- Holds two boxed loudspeakers, left and right, inside a robot's column.
- Datum: the middle between two upright posts, on their front faces, at the height of the fixing screws.
- Posts: centres 110 mm to each side, 20 mm wide, each with a slot that takes one M5 screw at the datum height. A 3 mm pin stands 4 mm out of each post, 12 mm below the screw, and sets the height.
- Speakers: 210 g each, 50 mm deep, in front of the posts. Each has two M4 threads in its rear side, 22 mm apart. They lie 159.7 mm from the middle and 11 mm below the datum, and 159.2 mm and 11 mm above it, since the speakers lean with the shell.
- Speakers must not rattle or turn.
- 200 a year.

Posts and speakers offer flat faces in parallel planes, so one straight flat strip joins them, with no bend. It is laser-cut from 2 mm mild steel and zinc plated, 344 mm long and 40 mm high.

One strip across both posts, rather than a bracket for each, keeps the two speakers at the same height and needs only two M5 screws. The 3.4 mm holes 12 mm below those screws drop over the posts' pins, so the bar hangs at its height before anything is tightened.

The speakers lean 1.3 degrees. I put that into the hole pattern: the upper hole of each pair lies 0.5 mm further in. But the 4.5 mm holes leave the M4 screws 0.5 mm of play, which over 22 mm is 1.3 degrees either way, so the pattern allows the lean and does not set it. Hold a 91.3 degree gauge between the bar's lower edge and the speaker's inner side while its screws are tightened.

Each speaker hangs about 50 mm outside its post. Its 2.1 N makes 0.1 N m there, in the plane of the strip, where 40 mm of height makes it very stiff. The weight also lies about 25 mm in front of the strip and twists it with 0.05 N m; over 50 mm of 40 x 2 mm steel that is less than 0.02 degrees. Two screws for each speaker keep it from turning.

The model, in OpenSCAD:

```openscad
// Speaker bar, drawn lying flat: y is up, and z points forward from the posts' faces. Values named _Z are heights above the floor.

$fn = 96;

SHEET = 2;

// ISO 273 clearance holes
CLEAR_3 = 3.4;
CLEAR_4 = 4.5;
CLEAR_5 = 5.5;

SOUND_Z = 1041;
POST_X = 110;
SPEAKER_X = 160;
SPEAKER_Z = SOUND_Z;
SPEAKER_BAR_Z = 1065;
SPEAKER_PITCH = 22;
SPEAKER_LEAN = 1.3;
SPEAKER_SCREWS = [
    for (side = [-1, 1])
        let (rise = SPEAKER_BAR_Z - SPEAKER_Z + side * SPEAKER_PITCH / 2)
            each pair(SPEAKER_X - rise * sin(SPEAKER_LEAN), SPEAKER_Z + rise * cos(SPEAKER_LEAN))
];
DATUM_DROP = 12;

// A point on the robot's left and its twin on the right.
function pair(x, y) = [[x, y], [-x, y]];

// Round holes at points of the sheet.
module holes(d, points) {
    for (point = points)
        translate(point)
            circle(d = d);
}

// Rounded rectangle, centred on the origin.
module pad(width, length, radius) {
    offset(r = radius)
        square([width - 2 * radius, length - 2 * radius], center = true);
}

module speaker_bar() {
    linear_extrude(height = SHEET)
        difference() {
            pad(2 * SPEAKER_X + 24, 40, 5);
            holes(CLEAR_5, pair(POST_X, 0));
            holes(CLEAR_3, pair(POST_X, -DATUM_DROP));
            translate([0, -SPEAKER_BAR_Z])
                holes(CLEAR_4, SPEAKER_SCREWS);
        }
}

speaker_bar();
```
